The robot's swinging head hangs between two upright cheeks, and these must be joined to the lifting casing below. The casing is a welded tube, 244 mm wide and 350 mm deep, with 8 mm walls; its centre is the datum. The cheeks are 12 mm plates with 230 mm between them, and reach from 260 mm in front of the datum to 175 mm behind it. A 10 mm apron, 300 mm wide, leans at 60° across their front ends and needs about 12 mm of footing. Head and arm weigh 1.1 kN; at impact about 2 kN more pulls down and forward. A sensor lead must pass down into the casing. A cable cradle with an M5 screw goes on the rear, 55 mm left of centre. Ten a year.

Each cheek lies 115 to 127 mm from the centre and the casing's side wall 114 to 122 mm, so the load passes almost straight down. What I need between them is a flat plate with room for welds on both sides. I laser-cut it from 20 mm S235.

It is 300 mm wide, which gives 28 mm outside the casing for the fillet. It runs from 272 mm in front, where the apron's foot ends, to 185 mm behind. The front overhangs the casing by 97 mm, but the cheeks stand on it as ribs.

A 204 × 300 mm window with 20 mm corners lets the lead through and takes out 9.6 kg; 11.9 kg remain. It stays inside the casing's walls, so the tube's rim is fully covered.

The 20 mm edge also takes the cradle's M5 thread, 10 mm deep, with 7.5 mm of steel above and below. The fitter breaks the edges by hand.

The model, in FreeCAD:

```python
"""Yoke deck."""

import FreeCAD as App
import Part
from FreeCAD import Vector

CASING_D = 350
YOKE_TIE_X = -55
YOKE_W, YOKE_FRONT, YOKE_REAR, YOKE_T = 300, -272, 185, 20
CHEEK_GAP = 230
PITCH = {5: 0.8}
EDGE_BREAK = 0.3  # on cut edges that a hand meets; it is drawn only where the fitter dresses it by hand, and no program cuts it


def tapped_hole(d, place, way, depth):
    """A blind tapped hole from place along way, with its tap drill's run-out and point."""
    pitch = PITCH[d]
    drill = round(d - pitch + 0.001, 1)
    deep = depth + 2.5 * pitch
    thread = Part.makeCylinder(d / 2, depth, place, way)
    core = Part.makeCylinder(drill / 2, deep, place, way)
    point = Part.makeCone(drill / 2, 0, 0.3 * drill, place + way * deep, way)
    return thread.fuse([core, point]).removeSplitter()


def rims(p):
    """A plate's outline on both faces."""
    faces = sorted(p.Faces, key=lambda f: f.CenterOfMass.z)
    return [edge for face in (faces[0], faces[-1]) for edge in face.OuterWire.Edges]


def openings(p):
    """A plate's slots and windows, on its top."""
    face = max(p.Faces, key=lambda f: f.CenterOfMass.z)
    return [edge for wire in face.Wires if not wire.isSame(face.OuterWire) for edge in wire.Edges]


def slab(w, h, r, z0, z1, at=(0, 0)):
    box = Part.makeBox(w, h, z1 - z0, Vector(at[0] - w / 2, at[1] - h / 2, z0))
    corners = [e for e in box.Edges if abs(e.Vertexes[0].Z - e.Vertexes[-1].Z) > 1e-6]
    return box.makeFillet(r, corners)


deck = slab(YOKE_W, YOKE_REAR - YOKE_FRONT, 14, 0, YOKE_T, (0, (YOKE_FRONT + YOKE_REAR) / 2))
deck = deck.cut(slab(CHEEK_GAP - 26, CASING_D - 50, 20, 0, YOKE_T))
deck = deck.cut(tapped_hole(5, Vector(YOKE_TIE_X, YOKE_REAR, YOKE_T / 2), Vector(0, -1, 0), 10))

# Edges that are broken by hand, on pieces too large or heavy for the tumbler.
deck = deck.makeChamfer(EDGE_BREAK, rims(deck) + openings(deck))

result = deck
Part.show(result)
```
